A photoelectric switch tells a printer's lift when its carriage is home. The switch has to hang below a cross tie on the mast, and this part holds it there.

Datum: the tie's face, midway between its two M4 threads.
- The tie reaches 22.5 mm above and below, and has M4 threads 10 mm above and below the datum.
- The switch is 36 mm high, 18 mm wide and 10 mm deep, with two through holes for M4 screws 20 mm apart and its lens in the middle. The lens must be 62 mm below the datum and look straight away from the tie.
- It sees up to 50 mm. The carriage passes 45 mm from the tie's face, and its clamps come as near as 29 mm.
- A hanging chain is 22 mm to one side, a running belt 25 mm to the other.
- Load: the 12 g switch and its lead.
- We build 300 a year.

A straight flat bar is enough, since tie and switch face the same way. It is 20 mm wide, just over the switch's 18 mm, which leaves 12 mm to the chain and 15 mm to the belt. It runs from 20 mm above the datum to 82 mm below, so it backs the whole switch.

The thickness is 6 mm. That gives the switch's two M4 screws one and a half diameters of thread, 52 and 72 mm below the datum, with no nuts to hold behind. Plate and switch together stand 16 mm off the tie, 13 mm short of the passing clamps, and the lens is 29 mm from the carriage, well inside its 50 mm.

The upper two holes are plain, 4.5 mm, for the screws into the tie.

Aluminium 6061-T6 plate is laser-cut with 2 mm corners, then drilled and tapped. No bend means no angle to check.

The model, in build123d:

```python
"""Switch plate."""

from build123d import *

X = Vector(1, 0, 0)
Z = Vector(0, 0, 1)
BOTH = (-1, 1)
CUT = Mode.SUBTRACT
CLEAR = {3: 3.4, 4: 4.5, 5: 5.5, 6: 6.6, 8: 9.0}
TIE_T = 6
EYE_DROP, EYE_PLATE_W = 62, 20  # the lift's home switch hangs under the lowest tie
SENSOR_HOLES = 10


def at(point, way=Z, x=None):
    return Location(Plane(origin=Vector(point), x_dir=x, z_dir=way))


def slab(xs, ys, zs, mode=Mode.ADD):
    with Locations((min(xs), min(ys), min(zs))):
        Box(*(abs(b - a) for a, b in (xs, ys, zs)), align=Align.MIN, mode=mode)


def about(size, middle=0):
    return middle - size / 2, middle + size / 2


def rods(points, way, d, length, mode=Mode.ADD):
    with Locations(*[at(p, way) for p in points]):
        Cylinder(d / 2, length, align=(Align.CENTER, Align.CENTER, Align.MIN), mode=mode)


def holes(points, face, d, depth):
    """Plain holes into the face that looks along `face`."""
    rods(points, -face, d, depth, CUT)


with BuildPart() as p:
    slab((-TIE_T, 0), about(EYE_PLATE_W), (-EYE_DROP - 2 * SENSOR_HOLES, 2 * SENSOR_HOLES))
    fillet(p.edges().filter_by(Axis.X), 2)
    holes([(0, 0, s * SENSOR_HOLES) for s in BOTH], X, CLEAR[4], TIE_T)
    holes([(0, 0, s * SENSOR_HOLES - EYE_DROP) for s in BOTH], X, 4, TIE_T)  # M4

result = p.part
```
